An intermediate reduction gear for a steering servo turns freely on a hardened 1.4 mm shaft. It also passes on the push when somebody fits a horn to the output above it. Datum: the fixed collar below, z up, in mm.

- Collar: 3.3 inside, 4.9 outside, top at z 0.
- Thrust bush above: face at z 3.3, bore mouth 1.58. The push is 50 N.
- Total end play about 0.1.
- Driven by a 12-tooth pinion, module 0.2, shift +0.4, root 2.02 across (deepened to clear wheel teeth with an addendum of 1.1 modules), teeth from z −0.3 to 1.4; reduction 4:1.
- Drives a 38-tooth wheel, module 0.25, shift −0.4, thinned 0.04, from z 1.5 to 2.9; reduction 3.8:1.
- Both mates turn on one axis, 6.0 away; pressure angle 20°.
- Housing: 10.1 wide.
- The maker's hobs start at module 0.3.
- Stall torque 24 mN m; about 1,300 rpm; greased for life.
- 100,000 a year.

The two ratios give a 48-tooth wheel and a 10-tooth pinion, both fitting the 6.0 mm centre distance. The wheel is 9.88 mm across, which leaves little more than 0.1 mm to each housing wall.

The force at the pinion is 24 mN m / 1.25 mm = 19 N. Over 1.4 × 0.25 mm that is 55 MPa, or about 165 MPa at the root. The rim round the bore is only 0.33 mm thick, so wheel and pinion are one piece of 42CrMo4, with no press joint to split it. Modules this fine are below our hobs, so the gear is metal injection moulded, reamed to 1.42 mm and hardened.

Wheel 1.0 mm, pinion 2.0 mm and a plain hub of 0.2 mm add up to 3.2 mm, which leaves the 0.1 mm of end play. The hub is 2.0 mm across, just inside the pinion's root, so the 50 N push bears on a smooth ring at about 42 MPa and never on the tooth ends.

CAD program (build123d, mm):

```python
"""Gear B."""

from collections import namedtuple
from math import acos, cos, pi, radians, sin, tan
from build123d import *

Gear = namedtuple("Gear", "module teeth shift backlash width addendum dedendum", defaults=(1, 1.25))
PRESSURE_ANGLE, SHIFT, BACKLASH = 20, 0.4, 0.04
LONG = 1.1
WHEEL_B = Gear(0.2, 48, -SHIFT, BACKLASH, 1, addendum=LONG)
PINION_B = Gear(0.25, 10, SHIFT, 0, 2)
GEAR_PLAY = 0.02
BORE_LEAD = 0.08
THRUST_H = 0.2
GEAR_B_HUB_D = 2
POT_SHAFT_D = 1.4


def pitch_d(gear):
    return gear.module * gear.teeth


def tip_d(gear):
    return gear.module * (gear.teeth + 2 * (gear.shift + gear.addendum))


def root_d(gear):
    return gear.module * (gear.teeth + 2 * (gear.shift - gear.dedendum))


POT_BORE_D = POT_SHAFT_D + GEAR_PLAY
UP = (Align.CENTER, Align.CENTER, Align.MIN)


def polar(r, angle):
    return r * cos(angle), r * sin(angle)


def tooth_outline(gear):
    """An involute spur gear in plan, with a tooth on +X."""
    pressure = radians(PRESSURE_ANGLE)
    base, root, tip = pitch_d(gear) / 2 * cos(pressure), root_d(gear) / 2, tip_d(gear) / 2
    thickness = gear.module * (pi / 2 + 2 * gear.shift * tan(pressure)) - gear.backlash
    start, step = max(base, root), 2 * pi / gear.teeth

    def flank(r, tooth, side):
        roll = acos(min(base / r, 1))
        return polar(r, tooth * step + side * (thickness / pitch_d(gear) + tan(pressure) - pressure - tan(roll) + roll))

    edges = []
    for n in range(gear.teeth):
        for side in (-1, 1):
            edges.append(Edge.make_three_point_arc(*[flank(r, n, side) for r in (start, 0.6 * start + 0.4 * tip, tip)]))
            if root < base:
                edges.append(Edge.make_line(flank(root, n, side), flank(base, n, side)))
        edges.append(Edge.make_three_point_arc(flank(tip, n, -1), polar(tip, n * step), flank(tip, n, 1)))
        edges.append(Edge.make_three_point_arc(flank(root, n, 1), polar(root, (n + 0.5) * step), flank(root, n + 1, -1)))
    return Face(Wire(edges))


def spur(gear):
    outline = tooth_outline(gear)
    with BuildPart() as teeth:
        extrude(outline, amount=gear.width, dir=(0, 0, 1))
    return teeth.part


def stacked(*gears):
    """Spur gears in one piece, one on the other."""
    rings, z = [spur(gear) for gear in gears], 0
    with BuildPart() as stack:
        for gear, ring in zip(gears, rings):
            with Locations((0, 0, z)):
                add(ring)
            z += gear.width
    return stack.part


def gear_b_blank():
    teeth = stacked(WHEEL_B, PINION_B)
    with BuildPart() as gear:
        add(teeth)
        with Locations((0, 0, WHEEL_B.width + PINION_B.width)):  # plain hub on which the thrust bush bears
            Cylinder(GEAR_B_HUB_D / 2, THRUST_H, align=UP)
    return gear.part


blank = gear_b_blank()
bore_d = POT_BORE_D

with BuildPart() as gear:
    add(blank)
    with Locations(Rotation(180, 0, 0)):
        CounterSinkHole(bore_d / 2, bore_d / 2 + BORE_LEAD, counter_sink_angle=90)

result = gear.part
```
